- The part joins a level cross tube to a leg in a drone's welded landing frame.
- Datum: the point where the two axes meet.
- Leg: an aluminium sleeve, 55 mm outside and 2.3 mm thick, leaning 7° from upright in the plane of the cross tube.
- Cross tube: aluminium, 45 mm outside and only 1.2 mm thick. It ends 34 mm short of the datum.
- Load: about 950 N along the cross tube, either way, when the drone lands drifting sideways.
- Wet grass, mud and stones.
- Needed: 240 a year.

Welding the 1.2 mm cross tube straight to the leg would put the thinnest wall at the most loaded seam. A short socket of thicker tube goes between them.

It is sawn from 6061 tube, 50 mm outside with a 2.3 mm wall, the same thickness as the leg sleeve, so both sides of that weld heat alike. The 45.4 mm bore slides over the cross tube with 0.4 mm of play and overlaps it by 20 mm.

The other end is milled to a saddle of 55.3 mm diameter, tilted by 7°, so it sits round the leaning leg with a small, even gap for the weld. The socket's open end stands 54 mm from the leg's axis.

Its section is about 345 mm², so 950 N gives under 3 MPa. The welds decide the strength, not the tube.

The part in CadQuery (millimetres):

```python
"""Cross socket. The branch of the tee on a leg sleeve.
The origin is the middle of the open end; z runs along the cross tube to the datum, at z = 54, and x points up."""

from math import cos, radians, sin
import cadquery as cq

SPLAY = 7
SLEEVE_D = 55
SLEEVE_WALL = 2.3
CROSS_SOCKET_D = 50
CROSS_SOCKET_L = 54
WELD_GAP = 0.3

COPE = cq.Plane((0, 0, CROSS_SOCKET_L), (0, 1, 0), (cos(radians(SPLAY)), 0, -sin(radians(SPLAY))))  # square to the leg, on its axis

sleeve = cq.Workplane(COPE).circle((SLEEVE_D + WELD_GAP) / 2).extrude(SLEEVE_D, both=True)

result = (
    cq.Workplane("XY")
    .circle(CROSS_SOCKET_D / 2)
    .circle(CROSS_SOCKET_D / 2 - SLEEVE_WALL)
    .extrude(CROSS_SOCKET_L)
    .cut(sleeve)
)
```
